A 20 L pesticide tank that one person lifts in and out of a drone. Datum: rotor centre in the arms' plane; x starboard, y forward, z up, mm.
- Rubber pads carry it at (±80, 72) and (±107, -56); pressed down by the latched tank, their tops lie at z = 33.7 and 34.2.
- Its lower part may pass an opening 178 wide, y 15 to -114, its front corners cut off by 26; ground at z = -292.
- Behind y = -114 keep above z = 114 (battery). Beside the opening the frame climbs backward from (y -88, z 28) to (-110, 66). Ahead, a cover climbs from (y 88, z 20) to (202, 113) and (280, 132).
- Two latch tongues close at z = 84.2, x = ±113, reaching forward to y = -103.
- Outlet valve: 30 mm weld flange facing down at (0, 71.5, 30), 14 mm hole.
- Level probe: from above at y = -53, 32 mm hole, 50 mm flange.
- Strainer: from below at y = -48, O-ring in a 45 mm bore, 50 mm flange.
- Caps screw on with 4 mm pitch; a 60 mm filling nozzle must enter.
- 20 kg of liquid; little may stay behind. 4,000 a year.

HDPE stands the chemicals and a drop, and blow moulding makes the hollow body and its handle in one shot. Two welded halves would put a seam round 20 kg of pesticide.

The handle as drawn is not fit for the lift. Only 20 mm is free under its grip, where a gloved hand needs about 40, and the grip's middle is at y = 65 while the full tank's centre of mass is near y = 0, so the tank hangs over 20 degrees tail down and won't enter the opening. Before the mould is made, raise the grip by 20 mm and add a second one on the back wall, on the centre plane and also with 40 mm free, so that two hands hold the tank level.

The body spreads over cover and battery, and a sump goes down through the opening to the strainer. The last liquid gathers there, over about 176 × 127 mm. Full to the brim it holds 20.4 L with walls of 2.6 mm.

The mould parts on the centre plane, so the sides have about 1 degree of draft across it. Outer edges are rounded by up to 12 mm, because the wall thins where plastic stretches into a sharp corner. A ledge on the back goes under the latch tongues.

The tank is blown through the drain neck. That neck is then bored to 45 mm, since a blown surface is too rough for an O-ring. As drawn it is blown to 44.8 mm, which leaves the cutter 0.1 mm a side, less than a blown wall varies, so rough patches can stay and leak; the neck must be blown with a 43 mm bore. The filler neck is 88 mm across with a 76 mm opening, ample for the nozzle. The necks' threads are broken at the parting line.

The model, in build123d:

```python
"""Tank."""

import functools
import math
from build123d import *

def cos(angle):
    return math.cos(math.radians(angle))


def tan(angle):
    return math.tan(math.radians(angle))


def twin(half):
    """The whole outline from its half at +y."""
    return half + [(x, -y) for x, y in reversed(half) if y]


def rect(x0, x1, y0, y1):
    return [(x0, y0), (x1, y0), (x1, y1), (x0, y1)]


UP = (0, 0, 1)
DOWN = (0, 0, -1)
SIDES = (1, -1)
PITCH = {"M2.5": 0.45, "M3": 0.5, "M4": 0.7, "M5": 0.8, "M6": 1}
TANK_WALL, TANK_EDGE, TANK_BLEND, TANK_DRAFT = 2.6, 12, 3, 1.2  # 20.4 L to the brim
TANK_SIDE = [(-86, 32), (98, 32), (200, 117), (260, 131), (260, 155), (174, 207), (-186, 207), (-186, 116), (-104, 116), (-104, 66)]
TANK_PLAN = [(-60, 275), (81, 275), (171, 80), (171, -66), (81, -200), (-60, -200)]
TANK_FACETS = [[(171, 80, 149), (171, -66, 159), (74, 0, 206)], [(171, 80, 137), (106, 220, 161), (50, 174, 206)], [(171, -66, 169), (90, -186, 179), (66, -160, 213)]]
SUMP_PLAN, SUMP_BOTTOM = [(-60, 15), (62, 13), (88, -14), (88, -111), (-60, -114)], -202
TANK_LEDGE, LEDGE_END = rect(-112.3, -84, 68, 86), 128  # the latches close over it
SUMP_FLUTE, SIDE_DIMPLE, DENT_R, DENT_DEPTH = (-61, -60), (53, 68), 8, 2.5  # y and z of the flute's top and of the dimple
CREST_SIDE, CREST_FRONT = [(50, 185), (-12, 224), (-192, 224), (-194, 196), (-176, 160), (50, 160)], [(-60, 150), (96, 150), (52, 232), (-60, 232)]
HANDLE_LINE, HANDLE_D = [(168, 180), (116, 239), (12, 237), (-16, 196)], 21
FILLER, PROBE, DRAIN = (-138, 88, 244), (-53, 50, 250), (-48, 50, -218)  # necks: y, diameter, z of the rim
NECK_HOLE = 32
OUTLET_Z = 30
NECK_PITCH = 4
NECK_TURNS = 2
NECK_THREAD = 1.7
THREAD_START = 3
FLANK = 18
FILLER_HOLE = 76
DRAIN_BORE = 45
PUMP_Y = 71
TUBE_Z = 15
JOG_R = 17
JOG = 55
RAIL_Y = PUMP_Y + TUBE_Z - 2 * JOG_R * (1 - cos(JOG))
CUT = Mode.SUBTRACT


def inset(points, by):
    """The polygon with every side moved inward."""
    corners = list(zip(points[-1:] + points[:-1], points, points[1:] + points[:1]))
    turn = math.copysign(1, sum(b[0] * c[1] - c[0] * b[1] for _, b, c in corners))
    moved = []
    for a, b, c in corners:
        m, n = (Vector(p[1] - q[1], q[0] - p[0]).normalized() * turn for p, q in ((a, b), (b, c)))
        step = (m + n) * (by / (1 + m.dot(n)))
        moved.append((b[0] + step.X, b[1] + step.Y))
    return moved


def outline(points, r=0):
    """A sketch of the polygon, its corners rounded."""
    face = Face(Wire.make_polygon([(*p, 0) for p in points]))
    return face.fillet_2d(r, face.vertices()) if r > 0 else face


def slab(points, z0, z1, draft=0, r=0, on=Plane.XY):
    """The polygon extruded from z0 to z1, narrowing by the draft."""
    foot = on * outline(points, r).moved(Location((0, 0, z0)))
    if not draft:
        return Solid.extrude(foot, on.z_dir * (z1 - z0))
    top = on * outline(inset(points, abs(z1 - z0) * tan(draft)), r).moved(Location((0, 0, z1)))
    return Solid.make_loft([foot.outer_wire(), top.outer_wire()], ruled=True)


def along(points, half=700):
    """A front view (x, z) extruded along y."""
    return slab(points, -half, half, on=Plane.XZ)


def block(x0, x1, y0, y1, z0, z1):
    return Solid.make_box(abs(x1 - x0), abs(y1 - y0), abs(z1 - z0), Plane((min(x0, x1), min(y0, y1), min(z0, z1))))


def peg(at, d, length, way=UP, draft=0):
    """A round boss, pin or hole that starts at its full diameter."""
    on = Plane(origin=at, z_dir=way)
    return Solid.make_cone(d / 2, d / 2 - length * tan(draft), length, on) if draft else Solid.make_cylinder(d / 2, length, on)


def turned(profile):
    """The profile (radius, z) revolved about z."""
    return Solid.revolve(Plane.XZ * outline(profile), 360, Axis.Z)


def faceted(solid, facets, wall=0):
    """Cuts a facet through each three points, on both sides of x = 0."""
    middle = solid.center()
    for corners in facets:
        for side in SIDES:
            a, b, c = (Vector(side * x, y, z) for x, y, z in corners)
            out = (b - a).cross(c - a).normalized()
            out *= math.copysign(1, out.dot(a - middle))
            solid = solid.split(Plane(origin=a - out * wall, z_dir=out), Keep.BOTTOM)
    return solid


def common(first, *others):
    for other in others:
        first = (first & other).solids()[0]
    return first


def seat(at, way=UP):
    """The place of a screw or fitting whose z points that way."""
    return Plane(origin=at, z_dir=way).location


def drilled(holes):
    """Cutters for a table of holes (mouth, way in, size, depth). A size such as "M4" is tapped so deep, and drilled three pitches further."""
    cutters = []
    for at, way, size, depth in holes:
        if isinstance(size, str):
            r, pitch = float(size[1:]) / 2, PITCH[size]
            core, end = r - pitch / 2, depth + 3 * pitch
            profile = [(0, -1), (r, -1), (r, depth), (core, depth), (core, end), (0, end + 0.6 * core)]
        else:
            profile = [(0, -1), (size / 2, -1), (size / 2, depth), (0, depth + 0.3 * size)]
        cutters.append(seat(at, way) * turned(profile))
    return cutters


def centred(size):
    return rect(-size[0] / 2, size[0] / 2, -size[1] / 2, size[1] / 2)


def rounded(solid, r, wall):
    """Rounds every edge of a half body but those on its cut side."""
    left = min(v.X for v in solid.vertices()) + 1
    hollow = [e for e in solid.edges() if e.center().X > left and e.is_interior]
    solid = solid.fillet(r + wall, hollow) if hollow else solid
    return solid.fillet(r - wall, [e for e in creases(solid) if e.center().X > left])


def creases(solid, least=4):
    """The edges at which faces meet at an angle."""
    faces = {}
    for face in solid.faces():
        for edge in face.edges():
            faces.setdefault(edge, []).append(face)
    return [e for e, pair in faces.items() if len(pair) == 2 and pair[0].normal_at(e @ 0.5).get_angle(pair[1].normal_at(e @ 0.5)) > least]


def blended(body, feature, r):
    """The two as one, with a fillet where they meet."""
    whole, left = (body + feature).solid(), min(v.X for v in body.vertices()) + 1
    return whole.fillet(r, [e for e in creases(whole) if e.center().X > left and all(part.shell().distance_to(e @ 0.5) < 0.01 for part in (body, feature))])


def crowned(points, wall):
    """A side view drawn out to starboard with the mould's draft."""
    return slab(inset(points, wall - 40 * tan(TANK_DRAFT)), -40, 200, TANK_DRAFT, on=Plane.YZ)


def thread_turns(r, high, top, breaks=1):
    """A right-hand ridge that stands so high on the radius r, with so many breaks a turn; it ends at z = top."""
    foot = r - math.copysign(0.5, high)
    path = Edge.make_helix(NECK_PITCH, (1 / breaks - 0.05) * NECK_PITCH, r)
    section = [(x - z * tan(2), z) for x, z in twin([(foot, 0.4 + abs(r + high - foot) * tan(FLANK)), (r + high, 0.4)])]
    arc = Solid.sweep(Plane.XZ * outline(section), path, is_frenet=True)
    return [arc.moved(Location((0, 0, top + (k / breaks - NECK_TURNS) * NECK_PITCH), (0, 0, 99 + 360 * k / breaks))) for k in range(NECK_TURNS * breaks)]


def tank_dents(wall):
    """The flute down the sump's starboard side, and the dimple in the body's."""
    r, (y, z) = DENT_R + wall, SUMP_FLUTE
    flute = peg((SUMP_PLAN[2][0] + DENT_R - DENT_DEPTH, y, z + wall), 2 * r, z - SUMP_BOTTOM + 20, DOWN)
    dimple = Solid.make_sphere(r).moved(Location((TANK_PLAN[2][0] + DENT_R - DENT_DEPTH, *SIDE_DIMPLE)))
    return [flute.fillet(r - 1, flute.edges().group_by(Axis.Z)[-1]), dimple]


@functools.cache
def tank_skin(wall=0):
    """Outside of the tank; with a wall, the room in it."""
    body = rounded(faceted(common(crowned(TANK_SIDE, wall), slab(inset(TANK_PLAN, wall), 0, 300)), TANK_FACETS, wall), TANK_EDGE, wall)
    sump = rounded(common(crowned(rect(-150, 50, SUMP_BOTTOM, 160), wall), slab(inset(SUMP_PLAN, wall), -300, 300)), TANK_EDGE, wall)
    crest = rounded(common(crowned(CREST_SIDE, wall), along(inset(CREST_FRONT, wall))), 8, wall)
    ledge = rounded(common(crowned(TANK_LEDGE, wall), block(-60, LEDGE_END - wall, -200, 0, 0, 200)), 4.8, wall)
    with BuildLine(Plane.YZ) as line:
        FilletPolyline(*HANDLE_LINE, radius=16)
    path = line.wire()
    handle = Solid.sweep(Plane(path @ 0, x_dir=(1, 0, 0), z_dir=path % 0) * outline(centred((30 - 2 * wall, HANDLE_D - 2 * wall)), 9.5 - wall), path)
    necks = [peg((0, y, 210), d - 2 * wall, z - 210 - wall) for y, d, z in (FILLER, PROBE)]
    if wall:
        necks = [neck.fillet(1.8, neck.edges().group_by(Axis.Z)[-1]) for neck in necks]
    with BuildPart() as p:
        add(body)
        for feature in (sump, ledge, crest, handle):
            add(blended(p.part.solid(), feature, TANK_BLEND + wall), mode=Mode.REPLACE)
        add(tank_dents(wall), mode=CUT)
        split(bisect_by=Plane.YZ)
        mirror(about=Plane.YZ)
        for neck in (*necks, peg((0, DRAIN[0], -190), DRAIN[1] - 2 * wall, wall - 190 - DRAIN[2], DOWN)):
            add(blended(p.part.solid(), neck, TANK_BLEND + wall), mode=Mode.REPLACE)
        add(peg((0, RAIL_Y, OUTLET_Z + wall), 32 - wall / 2, 4, draft=-62))
        if not wall:
            for (y, d, z), flip in ((FILLER, 0), (PROBE, 0), (DRAIN, 180)):
                add([Location((0, y, z), (flip, 0, 0)) * turn for turn in thread_turns(d / 2, NECK_THREAD, -THREAD_START, 2)])  # broken at the parting line
    return p.part


TANK_HOLES = [((0, PROBE[0], PROBE[2]), DOWN, NECK_HOLE, 4), ((0, FILLER[0], FILLER[2]), DOWN, FILLER_HOLE, 4), ((0, RAIL_Y, OUTLET_Z), UP, 14, 4),
              ((0, DRAIN[0], DRAIN[2]), UP, DRAIN_BORE, 17)]

with BuildPart() as p:
    add(tank_skin())
    add(tank_skin(TANK_WALL), mode=CUT)
    add(drilled(TANK_HOLES), mode=CUT)

result = p.part
```
